A small linear servo lifts one edge of a dish through this link. At the top is a 0.65 mm hole in a horn 1.2 mm thick, the datum here. The dish's round lip, 2.8 mm thick, has its centre 21.7 mm below, with a 1.5 mm hole 2 mm inward of it. The link swings a few degrees at the horn, and the dish leans by 10 degrees at the lip. With the servo at its top, the corner of its housing stands 2.3 mm outward of the plumb line, 12 mm down. Anything that reaches inward over the dish stays within 2 mm above the lip's centre where a hub hangs, 28 to 39 mm inward. The pull is 0.2 N in work and 0.8 N at a stall. It is fitted by hand. One robot takes one, so 12 a year.

A wire can be its own hinge at both ends, so one bent piece replaces a rod and two joints. Over its coat it is 0.6 mm thick, which passes the 0.65 mm hole.

The shank bows outward by 2.8 mm and so passes the housing's corner with 0.2 mm to spare when plumb. That bow sets the material. At a stall the 0.5 mm core sees 0.8 N × 2.8 mm / 0.0123 mm³, about 183 MPa. Soft copper would stay bent. Annealed steel, yielding at about 235 MPa, springs back and can still be twisted by hand.

At the top the end hooks through the horn and winds round itself. At the bottom an eye passes under the lip, with 0.1 mm of play there, and up through the dish's hole. A hitch 4 mm above the lip's centre closes it. The spare end runs about 41 mm inward, low enough to pass under the hub.

The part in build123d (millimetres):

```python
"""Link A."""

import math
from build123d import *

HORN_T = 1.2
BEAD_D = 2.8
LINK_D = 0.6
LINK_TWIST = LINK_D + 0.12
SNUG = 0.05  # from a wire that is pulled tight to the faces that it bears on
LINK_L, LINK_BOW, EYE_PLAY = 21.7, 2.8, 0.1  # from the horn's hole to the lip's centre, the shank's bow outward, and the eye's play under the lip
LOOP_R = BEAD_D / 2 + EYE_PLAY + LINK_D / 2
LOOP_IN, HITCH_Z, HITCH_Y = 2, 4, 0.9  # the eye's inner leg, and the hitch above the lip that closes it round the shank


def bends(corners, radius):
    """The straights and arcs of a wire through corners; a corner's fourth number is a radius of its own.
    Gives the start, then (arc's start, middle, end, radius) for each corner, then the end."""
    points = [Vector(*c[:3]) for c in corners]
    arcs = []
    for a, b, c, corner in zip(points, points[1:], points[2:], corners[1:]):
        r = corner[3] if len(corner) > 3 else radius
        come, go = (b - a).normalized(), (c - b).normalized()
        half = math.radians(come.get_angle(go)) / 2
        arcs.append((b - come * r * math.tan(half), b + (go - come).normalized() * r * (1 / math.cos(half) - 1), b + go * r * math.tan(half), r))
    return points[0], arcs, points[-1]


def wound(start, end, first, quarters, twist):
    """Corners of an end that is wound round the wire from start to end; it begins at the angle first from +y."""
    start, end = Vector(start), Vector(end)
    across = Vector(0, 1, 0)
    out = across.cross((end - start).normalized())
    angles = [math.radians(first + math.copysign(90, quarters) * k) for k in range(abs(quarters) + 1)]
    return [tuple(start + (end - start) * (k / abs(quarters)) + (across * math.cos(a) + out * math.sin(a)) * twist * math.sqrt(2)) for k, a in enumerate(angles)]


HOOK_Y, EYE_BEND = HORN_T / 2 + LINK_D + SNUG, LOOP_R - 0.05
LINK_HOOK = [*wound((2.3, 0, -6), (1.6, 0, -3.6), -135, 5, LINK_TWIST), (0.6, HOOK_Y, -1.4), (0, HOOK_Y, 0)]
LINK_SHANK = [
    (0, -HOOK_Y, 0), (0.6, -HOOK_Y, -1.4), (1.25, 0, -2.4), (LINK_BOW, 0, -7.6, 6), (LINK_BOW, 0, 7.5 - LINK_L, 6), (LOOP_R + 0.2, 0, 2 - LINK_L, 6),
    (LOOP_R, 0, -LINK_L - LOOP_R, EYE_BEND), (-LOOP_IN, 0, -LINK_L - LOOP_R, EYE_BEND),
]
LINK_HANDS = {"A": 1, "B": -1, "C": -1}  # on which side of the shank the end comes back
LINK_TAILS = {
    "A": [(-1, 1, 3.3, 2), (-5.3, 1, 5.1, 5), (-13, -1, 4.6, 6), (-21.3, -2.8, 2.7, 10), (-28.5, -2.5, 1.3, 10), (-35, -4, 1.5, 10), (-41.5, -7.7, 2.2)],
    "B": [(-1.6, -1, 2.8, 2.5), (-3.8, -4, 0.7, 0.8), (-7, -4, 1.2, 3), (-9.3, -4, 1.7, 1.2), (-7.8, -14, 1.6)],
    "C": [(-2.3, -1, 3, 1.5), (-4, -1, 0.1, 2), (-6.5, 1, -0.3, 3), (-12.7, -0.9, 0, 15), (-19.2, -3, 2, 8), (-22, -5.7, 2.3, 8), (-26, -8.7, 1.7, 10), (-34.3, -10.5, 1.5, 20), (-45, -11.7, 2.3)],
}


def from_lip(corners):
    return [(x, y, z - LINK_L, *radius) for x, y, z, *radius in corners]


def link_hitch(name):
    side, out = LINK_HANDS[name] * HITCH_Y, LINK_BOW + 0.6
    return from_lip([(-LOOP_IN, 0, 1.4, 2), (1.6, -side, HITCH_Z - 0.3, 1.5), (out, -side, HITCH_Z, 0.85), (out, side, HITCH_Z - 0.8, 0.85)])


def link_path(name):
    return LINK_HOOK + LINK_SHANK + link_hitch(name) + from_lip(LINK_TAILS[name])


corners = link_path("A")
d = LINK_D
radius = LINK_D

start, arcs, end = bends(corners, radius)
with BuildPart() as wire:
    with BuildLine() as path:
        last = start
        for *arc, _ in arcs:
            Line(last, arc[0])
            ThreePointArc(*arc)
            last = arc[2]
        Line(last, end)
    with BuildSketch(Plane(start, z_dir=arcs[0][0] - start)):
        Circle(d / 2)
    sweep(path=path.line)

result = wire.part
```
